A cross shaft swings the wheel arms of a cargo carrier. Needed: the piece that joins the shaft's end to an arm plate, 160 a year. Datum: the plate's outer face.

- Aluminium plate, 15.88 mm thick, with a 44 mm bore and six M8 threads on a 58 mm circle.
- Shaft 30 mm in diameter, with six flats 27 mm apart. They start at a shoulder 21.1 mm inside the datum and end 12 mm outside it. The plate's threads lie in line with the corners between the flats.
- An M12 nut on the shaft's end, over a hard washer 35 mm across, must clamp the piece to that shoulder.
- A bronze thrust washer runs against its inner end, also 21.1 mm inside.
- Torque up to 650 Nm, both ways, if one arm takes it all; side load 1.5 kN.
- At most 20 mm outside the datum.
- Splashed with mud and water.

The flats decide the material. Cut on a 30 mm shaft they are 13 mm wide, and 32 mm of length bears. With pressure rising toward each edge, 650 Nm gives about 237 MPa, roughly where 6061-T6 yields. I use 42CrMo4, turned, broached and zinc plated.

A 43.98 mm spigot centres the hub in the plate and reaches 21.1 mm inward, to the shaft's shoulder and the thrust washer. An 80 mm flange, 8 mm thick, takes the six M8 screws. If they carried the torque in shear alone, each would see 650 / (0.029 x 6) = 3.7 kN. But their 9 mm holes leave play, so friction has to hold it. With 17 kN of preload in each class 8.8 screw and a friction of 0.15, they grip 17000 x 6 x 0.15 x 0.029 = 444 Nm, about a third short of 650 Nm: with screws alone, the flange could slip to and fro on the plate. So two hardened 8 x 20 mm dowel pins lock it, opposite each other on the 58 mm circle and midway between screws. Even alone they take 650 / (0.029 x 2) = 11.2 kN each, a mean pressure of 117 MPa on the plate. Their holes are reamed after plating, with hub and plate screwed together, through the flange and 12 mm into the plate; I ask the plate's designer to add its two. Retaining compound keeps the pins in, flush with the flange.

The hexagon is 27.06 mm across flats, so it slides on by hand. A 40 mm boss brings the outer end to 13 mm, 1 mm beyond the shaft. The nut therefore presses on the hub, not on the shaft. The hexagon's corners measure 31.2 mm, so the 35 mm washer still lands all round.

The part in build123d (millimetres):

```python
"""Arm hub."""

from build123d import *

CLEAR = {4: 4.5, 5: 5.5, 6: 6.6, 8: 9, 10: 11, 12: 13.5}  # clearance holes
SLIP = 0.02  # off a shaft that slides into its seat
HUB_PLAY = 0.06
OUTER_X = 541
OUTER_T = 15.88
HUB_D, HUB_FLANGE, HUB_T, HUB_PCD, HUB_IN, HUB_BOSS = 44, 80, 8, 58, 535.8, (40, 5)
HUB_OUT = OUTER_X + OUTER_T + HUB_T
HUB_END = HUB_OUT + HUB_BOSS[1]
SHAFT_HEX = 27
DOWEL = 8  # two pins carry the torque that the screws' grip can't


def turned(corners, origin=0):
    """The half section of a turned piece through corners (diameter, z) or (diameter, z, chamfer); z counts from origin."""
    with BuildSketch(Plane.XZ) as sketch:
        Polygon(*[(d / 2, z - origin) for d, z, *_ in corners], align=None)
        for d, z, *edge in corners:
            if edge:
                chamfer(sketch.vertices().sort_by_distance((d / 2, z - origin, 0))[0], edge[0])
    return sketch.sketch


def hexagon_bore(flats):
    """The room of a broached hexagon through a hub along z, with a flat toward +x."""
    with BuildPart() as bore:
        with BuildSketch():
            RegularPolygon((flats + HUB_PLAY) / 2, 6, major_radius=False, rotation=30)
        extrude(amount=100, both=True)
    return bore.part


face, spigot, boss = OUTER_X + OUTER_T, HUB_D - SLIP, HUB_BOSS[0]
with BuildPart() as hub:
    revolve(turned([(0, HUB_IN), (spigot, HUB_IN, 0.5), (spigot, face), (HUB_FLANGE, face), (HUB_FLANGE, HUB_OUT, 1), (boss, HUB_OUT), (boss, HUB_END, 1), (0, HUB_END)], face), Axis.Z)
    add(hexagon_bore(SHAFT_HEX), mode=Mode.SUBTRACT)
    with PolarLocations(HUB_PCD / 2, 6, 30):
        Hole(CLEAR[8] / 2)
    with PolarLocations(HUB_PCD / 2, 2):
        Hole(DOWEL / 2)  # reamed together with the plate

result = hub.part
```
